A survey robot's levelling frame stands on this part, which rests on four rubber mounts above the chassis. Ten a year.

Datum: the middle of the underside, x toward the rear.
- Mounts at (±120, ±122). Each has a rubber ring below, with a 32 mm pilot. Above its seat come a 40 mm rebound ring, 10 high when squeezed, a 50 × 3 washer and a 6.4 high bolt head. A plug for a 56 mm bore covers them at the top.
- The frame's three posts have 20 mm spigots, 12 long, at (−180, 0) and (100, ±173).
- An M16 stud in the centre pulls the frame down.
- Latch keepers: pairs of M4 screws 18 apart, at radius 367 in front and 298 at ±60° from the rear.
- About 50 kg stands on it, its centre up to 0.8 m above. Braking at 5 m/s² gives 200 N m.
- Room: x from −425 to 220, y ±340. It is rained on.

The mounts set the thickness. An 8 mm seat, the rebound ring, washer and bolt head add up to 27.4 mm, so a 30 mm plate hides them under the plugs. Tipping by 200 N m puts about 420 N more on each of two mounts 240 mm apart, so stiffness and weight matter more than strength.

I rout it from 6061 plate; for ten a year a casting pattern isn't worth its cost. Pockets from below leave a 3 mm skin on top, where no water can collect. A 6 mm wall follows the edge. Ribs of 10 mm run through the mounts and along the middle, and tie in the front post and the stud. Inner corners have the cutter's 8 mm radius.

Solid bosses stay round the stud and posts, 44 mm across, and round the mounts, 72 mm. Full-depth pads stay under the keepers. The M16 thread runs through all 30 mm.

The model, in CadQuery:

```python
"""Carrier plate."""

import math
import cadquery as cq

SIDES = (-1, 1)
FLANGE_HOLE_Y = 122
DAMPER_PILOT_D = 32
DAMPER_XS = (-120, 120)
DAMPERS = [(x, side * FLANGE_HOLE_Y) for x in DAMPER_XS for side in SIDES]
LEG_ANGLES = (180, 300, 60)
CARRIER_T = 30
CARRIER_SKIN = 3
CARRIER_BOSS_R = 22
CARRIER_WALL, CARRIER_RIB = 6, 10
CARRIER_CORNER, CARRIER_BULGE, CARRIER_NOSE = (332, -67, 48), (-110, -280), (-388, -122, 110)
DAMPER_WEB, DAMPER_SINK_D, DAMPER_BOSS_R = 8, 56, 36
CORNER_X = (262, 320)
NOSE_X = 389
POST_RS = (180, 200, 200)
POST_SPIGOT = (20, 12)
KEEPER_SCREWS = [(-22, -9), (-22, 9)]
PITCH = {3: 0.5, 4: 0.7, 5: 0.8, 6: 1, 8: 1.25, 10: 1.5, 12: 1.75, 16: 2}
TAP_DRILL = {3: 2.5, 4: 3.3, 5: 4.2, 6: 5, 8: 6.8, 10: 8.5, 12: 10.2, 16: 14}


def polar(r, angle, across=0):
    c, s = math.cos(math.radians(angle)), math.sin(math.radians(angle))
    return r * c - across * s, r * s + across * c


def drill_depth(size, depth):
    return math.ceil(depth + 3 * PITCH[size])


POSTS = [polar(r, a) for r, a in zip(POST_RS, LEG_ANGLES)]
LATCH_RS = (NOSE_X, CORNER_X[1], CORNER_X[1])
KEEPER_TAPS = [polar(r + x, a, y) for a, r in zip(LEG_ANGLES, LATCH_RS) for x, y in KEEPER_SCREWS]
KEEPER_THREAD, ROUTER_R = 10, 8


def carrier_outline():
    r, ahead, behind = CARRIER_CORNER
    a, b, nose = polar(r, LEG_ANGLES[1], ahead), polar(r, LEG_ANGLES[1], behind), CARRIER_NOSE[:2]
    flip = lambda p: (p[0], -p[1])
    return (
        cq.Sketch()
        .arc(nose, CARRIER_BULGE, a)
        .segment(a, b)
        .segment(b, flip(b))
        .segment(flip(b), flip(a))
        .arc(flip(a), flip(CARRIER_BULGE), flip(nose))
        .segment(flip(nose), nose)
        .assemble()
        .reset()
        .vertices("<X")
        .fillet(CARRIER_NOSE[2])
        .reset()
    )


def sharp_corners(body):
    """The corners that a cutter can't reach from inside."""
    shape = body.val()

    def is_sharp(edge):
        one, other = [face.normalAt(edge.Center()) for face in edge.ancestors(shape, "Face").Faces()]
        return one.cross(other).Length > 0.05

    return body.edges("|Z").filter(is_sharp)


def carrier_pockets():
    """Ribs tie dampers, posts and stud together"""
    inside = carrier_outline().wires().val().offset2D(-CARRIER_WALL)[0]
    pockets = (
        cq.Sketch()
        .face(inside)
        .push([(x, 0) for x in DAMPER_XS])
        .rect(CARRIER_RIB, 800, mode="s")
        .push([(0, 0)])
        .rect(900, CARRIER_RIB, mode="s")
        .push([(0, side * FLANGE_HOLE_Y) for side in SIDES])
        .rect(DAMPER_XS[1] - DAMPER_XS[0], CARRIER_WALL, mode="s")
        .push([*POSTS, (0, 0)])
        .circle(CARRIER_BOSS_R, mode="s")
        .push(DAMPERS)
        .circle(DAMPER_BOSS_R, mode="s")
    )
    for a, r, wide in zip(LEG_ANGLES, LATCH_RS, (140, 320, 320)):
        pockets = pockets.push([polar(r, a)]).rect(64, wide, angle=a, mode="s")
    body = cq.Workplane("XY").placeSketch(pockets.reset().clean()).extrude(CARRIER_T - CARRIER_SKIN)
    return sharp_corners(body).fillet(ROUTER_R)


def make_carrier_plate():
    return (
        cq.Workplane("XY")
        .placeSketch(carrier_outline())
        .extrude(CARRIER_T)
        .cut(carrier_pockets())
        .faces(">Z")
        .workplane(origin=(0, 0, 0))
        .pushPoints(DAMPERS)
        .cboreHole(DAMPER_PILOT_D, DAMPER_SINK_D, CARRIER_T - DAMPER_WEB)
        .pushPoints(POSTS)
        .hole(POST_SPIGOT[0])
        .pushPoints([(0, 0)])
        .hole(16)
        # Blind threads, with the tap drill running on below them
        .pushPoints(KEEPER_TAPS)
        .cboreHole(TAP_DRILL[4], 4, KEEPER_THREAD, drill_depth(4, KEEPER_THREAD))
    )


result = make_carrier_plate()
```
